A submerged motor of die-cast aluminium hangs in a pool vacuum's plastic shell. This part supports one side of it and leads the cable in. Distances run outward from the seal face on the motor.

- Motor: M20 x 1.5 hole, threaded from 2 to 23 mm deep; bonded seal 28 mm outside, 1.5 mm thick.
- Shell: split port of 25.2 mm bore, from 21 to 44 mm, with a groove 28.4 mm in diameter and 6.2 mm wide centred at 34 mm. The port must hold the part endways.
- Cable gland: M20 x 1.5 spigot 8 mm long, 25 mm hexagon, outside the port.
- A 10 mm cable sheath slides through at assembly.
- An M6 pressure-test valve with an 11 mm seal sits between motor and shell, at 12 mm.
- Load: 78 N across the part at the port.
- Chlorinated water, 4 m deep. 3,000 a year.

The part is round almost throughout, so it is turned from bar. I choose 6061-T6, anodised, because a stainless stem would drive corrosion of the aluminium motor.

A 28 mm flange presses on the bonded seal, and a threaded end 24 mm long holds in the motor without standing into it. The 25 mm body fits the port, and a collar of 28 x 6 mm lies in the groove with 0.1 mm of play to each side. The body ends 1 mm outside the port, so the gland tightens on the stem and not on plastic.

An 11 mm bore lets the sheath slide. The weakest section is the thread's core, 18.2 mm over that bore: 78 × 35.5 / 509 = 5 MPa.

Between flange and shell are two flats, 22 mm across. They take the spanner, and each is nearly 12 mm wide, enough for the valve's 11 mm seal to lie flat. The wall there gives the M6 thread 5.5 mm.

The part in CadQuery (millimetres):

```python
"""Stem. Carries the leads and the motor's right side; z = 0 is the flange on the bonded seal. The flats take a spanner and seat the valve."""

import cadquery as cq

PORT_GROOVE_X = 94
STEM_BOSS_X = 60
STEM_TAP_DRILL = 18.5
STEM_D, STEM_BORE, STEM_THREAD, STEM_END = 25, 11, (20, 1.5, 24), 105  # the lead's sheath slides in the bore
STEM_COLLAR, STEM_FLANGE_T, STEM_FLATS, GLAND_THREAD_L, GLAND_HOLE_L = (28, 6), 3, (22, 14), 12, 15  # flats: across and long
VALVE_X = 72
VALVE_THREAD = (6, 1, 7)
BONDED_SEAL = (20.7, 28, 1.5)
STEM_X = STEM_BOSS_X + BONDED_SEAL[2]

(thread_d, _, thread_l), (flats, flat_l) = STEM_THREAD, STEM_FLATS
length = STEM_END - STEM_X

stem = cq.Workplane("XY").circle(STEM_D / 2).extrude(length)
flange = cq.Workplane("XY").circle(STEM_COLLAR[0] / 2).extrude(STEM_FLANGE_T)
collar = (
    cq.Workplane("XY", origin=(0, 0, PORT_GROOVE_X - STEM_X))
    .circle(STEM_COLLAR[0] / 2)
    .extrude(STEM_COLLAR[1] / 2, both=True)
)
spanner_flats = (
    cq.Workplane("XY", origin=(0, 0, VALVE_X - STEM_X))
    .rarray(flats + STEM_D, 1, 2, 1)
    .box(STEM_D, STEM_D, flat_l)
)
valve_hole = (
    cq.Workplane("YZ", origin=(0, 0, VALVE_X - STEM_X))
    .circle(VALVE_THREAD[0] / 2)
    .extrude(STEM_D)
)

result = (
    cq.Workplane("XY")
    .circle(thread_d / 2)
    .extrude(-thread_l)
    .faces("<Z")
    .chamfer(1)
    .union(stem)
    .union(flange)
    .union(collar)
    .faces(">Z")
    .workplane()
    .cboreHole(STEM_BORE, STEM_TAP_DRILL, GLAND_HOLE_L)
    .faces(">Z")
    .workplane()
    .hole(thread_d, GLAND_THREAD_L)
    .cut(spanner_flats)
    .cut(valve_hole)
)
```
